Service people walk on top of a welding gantry's beam, and this part covers one end bay of that walkway; a gantry has two such bays, left and right, so 60 a year are needed. From the bay's centre, there is room for 997 mm toward the middle of the beam and 998 mm toward its end. Guardrail feet limit it to 340 mm on both sides. In the left bay one more foot, 56 mm along the beam and 120 mm across, stands on the centre line, 968 mm toward the end. The beam's top is a 10 mm plate with M6 threads at ±950 and ±305 mm. Between the guardrail feet it also has four 50 mm spanner openings that nobody should step into. A person with tools puts 1,500 N on it.

The beam carries the plate nearly everywhere, so it only has to bridge 50 mm openings and take wear. A 4 mm sheet of S235 does that.

It measures 1,990 × 670 mm. That leaves 5 mm to the guardrail feet on each side and covers all four spanner openings.

At one end a notch, 60 mm deep and 130 mm wide, clears the foot on the centre line by 5 mm. The right bay has no such foot, but it gets the same plate turned round, with the notch again at the beam's end. One drawing then serves both bays, at the price of a shallow gap in the right one.

Four 6.6 mm holes near the corners take M6 screws. The plate is laser-cut flat, with no bends, and painted. Smooth sheet under plain paint is slippery, the more so with oil or water on it, and people walk here high above the floor. So the whole upper face gets a non-slip paint with grit, and only the underside and the edges are painted plain. The plate is turned round for the right bay, not over, so the same face is up in both. Shoes wear the grit down, and the paint must be renewed where it has gone smooth.

The model, in FreeCAD:

```python
"""Deck plate."""

import FreeCAD as App
import Part
from FreeCAD import Vector

CLEAR = {3: 3.4, 4: 4.5, 5: 5.5, 6: 6.6, 8: 9, 10: 11, 12: 13.5, 16: 17.5, 20: 22}  # ISO 273 medium


def grid(us, vs):
    return [(u, v) for u in us for v in vs]


DECK_T, DECK_L, DECK_FRONT, DECK_BACK = 4, 1990, -255, 415
DECK_SCREWS = grid((-950, 950), (DECK_FRONT + 30, DECK_BACK - 30))
POST_YS = (-320, 480)
GUARD_MID_Y = sum(POST_YS) / 2


def pierce(spots, d):
    return [Part.makeCylinder(d / 2, DECK_T + 2, Vector(x, y, -1)) for x, y in spots]


def window(x, y, w, h, r):
    box = Part.makeBox(w, h, DECK_T + 2, Vector(x - w / 2, y - h / 2, -1))
    return box.makeFillet(r, [e for e in box.Edges if e.BoundBox.ZLength > DECK_T])


# the upper face gets non-slip paint with grit
plate = Part.makeBox(DECK_L, DECK_BACK - DECK_FRONT, DECK_T,
                     Vector(-DECK_L / 2, DECK_FRONT - GUARD_MID_Y, 0))
plate = plate.cut(window(-DECK_L / 2, 0, 120, 130, 5))
plate = plate.cut(pierce([(x, y - GUARD_MID_Y) for x, y in DECK_SCREWS], CLEAR[6]))

result = plate
Part.show(result)
```
